Design the wall that closes a servo motor's housing at the rear, holds the rear bearing and carries the feedback unit. Zero is the joint with the housing; plus is rearward.

- Housing: bore 106 H6, entry 7 mm, sealed.
- Bearing 40 x 12 mm, from -14 to -2 mm, free to slide but not to creep round; a spring washer fills the 2 mm behind it. The shaft behind is 16 mm.
- Four M5 tie rods on a 130 mm circle at 45° screw in up to 10 mm. The cover's M5 screws come from behind on the same lines, down to 14 mm; its columns rest at 25 mm.
- Cover mouth: 110.1 mm square, corners 15.55 mm, 7.5 mm deep, sealed.
- Feedback carrier: 59.92 mm spigot, 3 mm long, face at 25 mm, four M4 screws on a 79 mm circle at 45°.
- A key comes in from the left, seen from behind, at 15 mm.
- Two lead bundles in 10 mm grommets, 14 mm either side of centre and 39 mm up; an M4 earth screw between them.

Bearing load about 130 N; up to 120 °C. 6,000 a year.

Posts, seats and bosses on both faces of one wall suit a die casting, here in A380 with a 4.5 mm web. Everything leaves the die along the axis, so it needs no slides.

Each corner post is tapped M5 right through its 25 mm. The tie rod fills the first 10 mm and the cover's screw enters from the other end, so four threads do the work of eight.

The bearing sits in a hub with a wall of just over 4 mm. The ring must slide, so its seat is 0.01 mm over size, and an O-ring groove in the middle stops it from creeping.

A round wall rises to the carrier's face and is bored to 60 mm, which leaves the spigot 0.08 mm to turn in. A notch in it lets the key through. The 110 mm square rim centres the cover and has its own O-ring groove.

The part in build123d (millimetres):

```python
"""Rear shield."""

from functools import cache
from math import cos, hypot, radians, sin, tan
from build123d import *

BODY = 116
SEAM_Z = 247
TIE_PCD = 130
TIE_D = 5
JOURNAL = 0.01  # k5 journals stand over their bearings, H6 seats clear them by as much
REGISTER_PLAY = 0.01  # both shields locate in the housing by H6/h6, and centre the rotor in the stator
STOCK = 0.5  # left on die castings for machining
CORE_PIN_D, CORE_PIN_L = 3.8, 9  # cored leads of the M5 holes, and blind pits in the carrier's M4 bosses from the housing's side
LEAD_IN = 0.5
DRAFT, CAST_FILLET = 1.5, 0.8
PITCH = {3: 0.5, 4: 0.7, 5: 0.8, 6: 1, 10: 1}
GROOVE_W = 2
GROOVE_DEPTH = 1.2
REGISTER_D, REGISTER_L, REGISTER_BORE, REGISTER_GROOVE = 106, 7, 99, 2.5  # spigots of both shields
RECESS_DRAFT = 4
WEB_T = 4
RIB_W = 3
REAR_BEARING = (17, 40, 12, 24.4)
CREEP_RING_Z = 239  # an O-ring keeps the floating outer ring from creeping in its aluminium seat
SHIELD, SHIELD_R, SHIELD_RIM, SHIELD_RIM_W = 110, 15.5, 7, 4
SHIELD_HUB_D, SHIELD_HUB_L, SHIELD_RIB_H, SHIELD_PASS_D = 48, 15, 5, 18
POST_D, POST_H, POST_RIB_H = 10.6, 25, 14
SEAT_OD, SEAT_ID, SEAT_D, SEAT_L, KEY_NOTCH = 66, 57, 60, 3, 10
TACHO_PCD, TACHO_BOSS_D, TACHO_THREAD = 79, 9.4, 10
GROMMET_AT, GROMMET = (14, 39), (7, 10, 14, 1.5)  # bore, hole, lip, lip's thickness
EARTH_Y = 40
EARTH_H = 9
EARTH_BOSS_D = 10


def slope(angle):
    return tan(radians(angle))


def polar(radius, angle):
    return radius * cos(radians(angle)), radius * sin(radians(angle))


def circle_of(diameter, count, start=0):
    return [polar(diameter / 2, start + 360 * k / count) for k in range(count)]


TIES = circle_of(TIE_PCD, 4, 45)
TACHO_SCREWS = circle_of(TACHO_PCD, 4, 45)
GROMMETS = [GROMMET_AT, (-GROMMET_AT[0], GROMMET_AT[1])]


def level(z):
    return Plane.XY.offset(z)


def half_section(*points):
    """A closed outline of (radius, z) points, to be revolved about Z."""
    with BuildSketch(Plane.XZ) as sketch:
        Polygon(*points, align=None)
    return sketch.sketch


def ring_section(outside, bore, z0, z1, edge=0.0):
    with BuildSketch(Plane.XZ) as sketch:
        with Locations((bore / 2, z0)):
            Rectangle((outside - bore) / 2, z1 - z0, align=Align.MIN)
        if edge:
            chamfer(sketch.vertices(), edge)
    return sketch.sketch


def discs(points, diameter, plane=Plane.XY):
    with BuildSketch(plane) as sketch:
        with Locations(*points):
            Circle(diameter / 2)
    return sketch.sketch


def rounded_square(size, radius, z=0):
    with BuildSketch(level(z)) as sketch:
        RectangleRounded(size, size, radius)
    return sketch.sketch


def tapped_hole(size, thread, drilled):
    """The room of a blind tapped hole with its drill point, from z = 0 down."""
    core = (size - PITCH[size]) / 2
    with BuildPart() as hole:
        revolve(half_section((0, 0), (size / 2, 0), (size / 2, -thread), (core, -thread), (core, -drilled), (0, -drilled - core * slope(20))))
    return hole.part


def register_section(z, way):
    """A shield's finished spigot with its O-ring groove, from the joint face at z."""
    r, root = (REGISTER_D - REGISTER_PLAY) / 2, REGISTER_D / 2 - GROOVE_DEPTH
    steps = [(r, 0), (r, REGISTER_GROOVE), (root, REGISTER_GROOVE), (root, REGISTER_GROOVE + GROOVE_W), (r, REGISTER_GROOVE + GROOVE_W),
             (r, REGISTER_L - LEAD_IN), (r - LEAD_IN, REGISTER_L)]
    return [(radius, z + way * depth) for radius, depth in steps]


def floor_edges(part, z, up, near=0, far=BODY):
    """The edges of the floors that lie at z, face up or down, and keep between two radii."""
    floors = [face for face in part.faces().filter_by(Plane.XY) if abs(face.center().Z - z) < 0.01 and face.normal_at().Z * up > 0]
    return [edge for face in floors for edge in face.edges() if near < hypot(*tuple(edge @ 0.5)[:2]) < far]


@cache
def rear_shield_casting():
    top, seat_h = POST_H + STOCK, POST_H + STOCK - WEB_T
    with BuildPart() as shield:
        extrude(rounded_square(SHIELD + 2 * STOCK + 0.4, SHIELD_R + STOCK + 0.2, -STOCK), amount=SHIELD_RIM + STOCK, taper=DRAFT)
        extrude(rounded_square(SHIELD - 2 * SHIELD_RIM_W, SHIELD_R - SHIELD_RIM_W, SHIELD_RIM), amount=WEB_T - SHIELD_RIM, taper=3 * DRAFT, mode=Mode.SUBTRACT)
        # Toward the stator: register, bearing hub and ribs
        r = REGISTER_D / 2 + STOCK
        revolve(half_section((r + 0.2, -STOCK), (r, -STOCK - REGISTER_L), (REGISTER_BORE / 2 + 0.4, -STOCK - REGISTER_L), (REGISTER_BORE / 2, -STOCK)))
        extrude(discs([(0, 0)], SHIELD_HUB_D + 1, level(-STOCK)), amount=-SHIELD_HUB_L, taper=DRAFT)
        with BuildSketch(level(-STOCK)):
            with PolarLocations((SHIELD_HUB_D + REGISTER_BORE) / 4, 3, 30):
                Rectangle((REGISTER_BORE - SHIELD_HUB_D) / 2 + 2, RIB_W + 0.6)
        extrude(amount=-SHIELD_RIB_H, taper=RECESS_DRAFT)
        seat, hole = REAR_BEARING[1] / 2 - STOCK, SHIELD_PASS_D / 2 - STOCK
        revolve(half_section((0, -SHIELD_HUB_L - STOCK), (seat, -SHIELD_HUB_L - STOCK), (seat - 0.6, -STOCK), (hole, -STOCK), (hole - 0.4, WEB_T),
                             (0, WEB_T)), mode=Mode.SUBTRACT)
        # Toward the cover: tachogenerator seat, corner posts, their ribs and the earth boss
        lean = seat_h * slope(DRAFT)
        revolve(half_section((SEAT_ID / 2, WEB_T), (SEAT_OD / 2 + lean, WEB_T), (SEAT_OD / 2, top), (SEAT_ID / 2 + lean * 1.5, top)))
        with BuildSketch(level(WEB_T)):
            with PolarLocations((SEAT_OD + TACHO_PCD) / 4 - 1.5, 4, 45):
                Rectangle(6, 2 * RIB_W)
        extrude(amount=seat_h, taper=DRAFT)
        extrude(discs(TACHO_SCREWS, TACHO_BOSS_D, level(WEB_T)), amount=seat_h, taper=DRAFT)
        extrude(discs(TIES, POST_D, level(WEB_T)), amount=seat_h, taper=DRAFT)
        with BuildSketch(level(WEB_T)):
            with PolarLocations((TACHO_PCD + TIE_PCD) / 4, 4, 45):
                Rectangle((TIE_PCD - TACHO_PCD) / 2, RIB_W + 0.6)
        extrude(amount=POST_RIB_H - WEB_T, taper=DRAFT)
        with BuildSketch(level(WEB_T)):
            with Locations((0, EARTH_Y - 2.5)):
                SlotCenterToCenter(5, EARTH_BOSS_D, rotation=90)
        extrude(amount=EARTH_H - WEB_T, taper=2 * DRAFT)
        fillet(floor_edges(shield.part, WEB_T, 1, SHIELD_PASS_D), CAST_FILLET)
        fillet(floor_edges(shield.part, -STOCK, -1, SHIELD_HUB_D / 2, REGISTER_BORE / 2 + 1), CAST_FILLET)
        # A notch for the key that reaches the set screw through the side plug
        with BuildSketch(level(top)):
            with Locations((-SEAT_D / 2, 0)):
                Rectangle(2 * KEY_NOTCH, KEY_NOTCH)
        extrude(amount=SHIELD_RIM - top, taper=2 * DRAFT, mode=Mode.SUBTRACT)
        extrude(discs(TIES + TACHO_SCREWS, CORE_PIN_D, level(-STOCK)), amount=CORE_PIN_L, taper=2 * DRAFT, mode=Mode.SUBTRACT)
        extrude(discs(TIES, CORE_PIN_D, level(top)), amount=-CORE_PIN_L, taper=2 * DRAFT, mode=Mode.SUBTRACT)
        extrude(discs(GROMMETS, GROMMET[1], level(-STOCK)), amount=WEB_T + STOCK, mode=Mode.SUBTRACT)
    return shield.part


REAR_BORE = [((REAR_BEARING[1] + JOURNAL) / 2 + LEAD_IN, -SHIELD_HUB_L), ((REAR_BEARING[1] + JOURNAL) / 2, LEAD_IN - SHIELD_HUB_L),
             ((REAR_BEARING[1] + JOURNAL) / 2, 0), (SHIELD_PASS_D / 2, 0), (SHIELD_PASS_D / 2, WEB_T + 1)]
SEAT_BORE = [(SEAT_D / 2 + LEAD_IN, POST_H), (SEAT_D / 2, POST_H - LEAD_IN), (SEAT_D / 2, POST_H - SEAT_L - LEAD_IN), (SEAT_ID / 2, POST_H - SEAT_L - LEAD_IN)]

far, inner = BODY, SHIELD_HUB_D / 2 + 2
with BuildPart() as shield:
    add(rear_shield_casting())
    # Joint face, register, hub face and bearing seat
    revolve(half_section((far, 0), *register_section(0, -1), (inner, -REGISTER_L), (inner, -SHIELD_HUB_L), *REAR_BORE, (0, WEB_T + 1), (0, -far),
                         (far, -far)), mode=Mode.SUBTRACT)
    creep_z = CREEP_RING_Z - SEAM_Z
    revolve(ring_section(REAR_BEARING[1] + 2 * GROOVE_DEPTH, REAR_BEARING[1] - 1, creep_z - GROOVE_W / 2, creep_z + GROOVE_W / 2), mode=Mode.SUBTRACT)
    # Tops of posts and seat, and the seat's bore
    revolve(half_section((far, POST_H), *SEAT_BORE, (0, SEAT_BORE[-1][1]), (0, far), (far, far)), mode=Mode.SUBTRACT)
    # Rim that centres the cover, with its O-ring groove
    extrude(rounded_square(SHIELD, SHIELD_R), amount=far, both=True, mode=Mode.INTERSECT)
    with BuildSketch(level(REGISTER_GROOVE)):
        Rectangle(far, far)
        RectangleRounded(SHIELD - 2 * GROOVE_DEPTH, SHIELD - 2 * GROOVE_DEPTH, SHIELD_R - GROOVE_DEPTH, mode=Mode.SUBTRACT)
    extrude(amount=GROOVE_W, mode=Mode.SUBTRACT)
    extrude(discs(TIES, TIE_D), amount=POST_H, mode=Mode.SUBTRACT)
    extrude(discs([(0, EARTH_Y)], 4, level(-STOCK)), amount=EARTH_H + STOCK, mode=Mode.SUBTRACT)
    with Locations(*[(x, y, POST_H) for x, y in TACHO_SCREWS]):
        add(tapped_hole(4, TACHO_THREAD, TACHO_THREAD + 3), mode=Mode.SUBTRACT)

result = shield.part
```
